An aluminium piston runs in an anodised 16 mm bore. Bushes elsewhere guide its rod, so normally the piston touches nothing. If an overload bends the rod, something softer than aluminium has to reach the bore first.
- Groove in the piston: 14 mm in diameter at the floor, 3.15 mm wide. The piston beside it is 15.4 mm.
- It must add no friction in normal running.
- It is fitted by hand over the one-piece piston.
- Grease, some moisture, -20 to +80 °C.
- 4,000 a year.

I mould an open ring in PA6, which slides on a greased bore without scoring it. The outside is 15.75 mm, so it stays 0.125 mm clear of the bore all round while the bushes do the guiding. It still stands 0.175 mm above the piston and touches first when the rod bends.

The inside is 14 mm, matching the groove's floor, so a side load goes straight into the piston. The width is 3 mm in a 3.15 mm groove, which leaves it free.

A 1.2 mm gap lets the ring spring open over the 15.4 mm piston. With a wall of 0.875 mm the plastic strains by only about 1%. The gap also gives PA6 room to grow as it warms and takes up moisture. The section is a plain rectangle, so a two-plate mould parted at one edge will do.

The part in OpenSCAD (millimetres):

```openscad
// Wear ring.

$fn = 96;

bore = 16;
wear_groove_d = 14;
// the bushes guide the rod; the ring bears only when the rod is bent by an overload
wear_od = bore - 0.25;
wear_w = 3;
wear_gap = 1.2;
eps = 0.01;

// An open ring whose gap looks along -x.
module split_ring(outer_d, inner_d, gap) {
    difference() {
        circle(d = outer_d);
        circle(d = inner_d);
        translate([-outer_d / 2 - eps, -gap / 2])
            square([outer_d / 2 + eps, gap]);
    }
}

linear_extrude(wear_w)
    split_ring(wear_od, wear_groove_d, wear_gap);
```
